Copper wire is wound by needle straight into the slots of a steel stator core, and something must keep it off the iron.

- Core: 44 mm long, bore 43, twelve slots at 30°. Teeth are 5.5 wide. The shoe's back lies 22.6 and the slot floor 33.4 from the motor's axis, both measured along the tooth. The mouth is 2.7 wide; corners are rounded 0.5.
- A needle 1.8 wide runs through the mouth and must never touch iron.
- Moulded rings with a foot 1 mm high stand on both core ends, round the slots.
- Rotor: 42.3 in diameter.
- Winding at about 115 °C, insulation class F, on a 220 V drive. Resin fills the slot afterwards.
- 240,000 a year.

Every tenth of a millimetre here costs copper, so this is film and not a moulding: 0.25 mm polyester, aramid-faced for class F. It is cut flat and folded hot.

The film follows the slot's five corners, then folds the other way round both shoe tips and lines the mouth. That leaves 2.7 − 2 × 0.25 = 2.2 mm for the 1.8 mm needle, with film on either side of it. The lips end at 21.7 from the axis, just behind the bore at 21.5, so they stay out of the rotor's gap.

The liner is 45.6 long. A cuff of 0.8 stands out at each end of the core and keeps the wire off the iron's edge. It is lower than the 1 mm foot of the end ring, which can therefore sit down on the core.

The model, in CadQuery:

```python
"""Slot liner. Folded into the slot's five corners, and the other way round both shoe tips."""

from math import cos, hypot, radians, sin
import cadquery as cq

SHEET = 0.5
SHEETS = 88
CORE_L = SHEET * SHEETS
TEETH = 12
TOOTH_W = 5.5
SHOE_BACK = 22.6
YOKE_IN = 33.4
LINER_T, LINER_R, LINER_LIP_END, CUFF = 0.25, 0.3, 21.7, 0.8  # the lips line the slot's mouth; a cuff stands out at each end of the core
NEEDLE_GAP = 2.2
HALF_PITCH = 180 / TEETH
SLOT_MOUTH = NEEDLE_GAP + 2 * LINER_T


def beside_slot(along, across):
    """A point given along and across a tooth, in the frame of the slot next to it, which lies about +X."""
    c, s = cos(radians(HALF_PITCH)), sin(radians(HALF_PITCH))
    return (along * c + across * s, across * c - along * s)


def beside_lane(along, half_width):
    """How far from a tooth's centre line, at that distance along it, a lane down the middle of the slot begins."""
    return (along * sin(radians(HALF_PITCH)) - half_width) / cos(radians(HALF_PITCH))


def slot_line(depth, start):
    """One side of a slot from its mouth to the middle of its floor, at that depth from the iron."""
    mouth, shoe, flank, yoke = SLOT_MOUTH / 2 - depth, SHOE_BACK + depth, TOOTH_W / 2 + depth, YOKE_IN - depth
    return [(start, -mouth), beside_slot(shoe, beside_lane(shoe, mouth)), beside_slot(shoe, flank), beside_slot(yoke, flank), (yoke / cos(radians(HALF_PITCH)), 0)]


def both_sides(line):
    return line + [(x, -y) for x, y in line[-2::-1]]


def liner_line(depth):
    """The slot liner's corners, at that depth from the iron."""
    return both_sides(slot_line(depth, LINER_LIP_END))


def upright_at(corners):
    """Picks the edges that stand on the given corners."""
    return lambda e: any(hypot(e.Center().x - x, e.Center().y - y) < 1e-3 for x, y in corners)


tight, wide = LINER_R, LINER_R + LINER_T
outer, inner = liner_line(0), liner_line(LINER_T)
tight_corners = [outer[1], *inner[2:-2], outer[-2]]
wide_corners = [inner[1], *outer[2:-2], inner[-2]]

result = (
    cq.Workplane("XY")
    .polyline(outer + inner[::-1])
    .close()
    .extrude(CORE_L + 2 * CUFF)
    .edges("|Z")
    .filter(upright_at(tight_corners))
    .fillet(tight)
    .edges("|Z")
    .filter(upright_at(wide_corners))
    .fillet(wide)
)
```
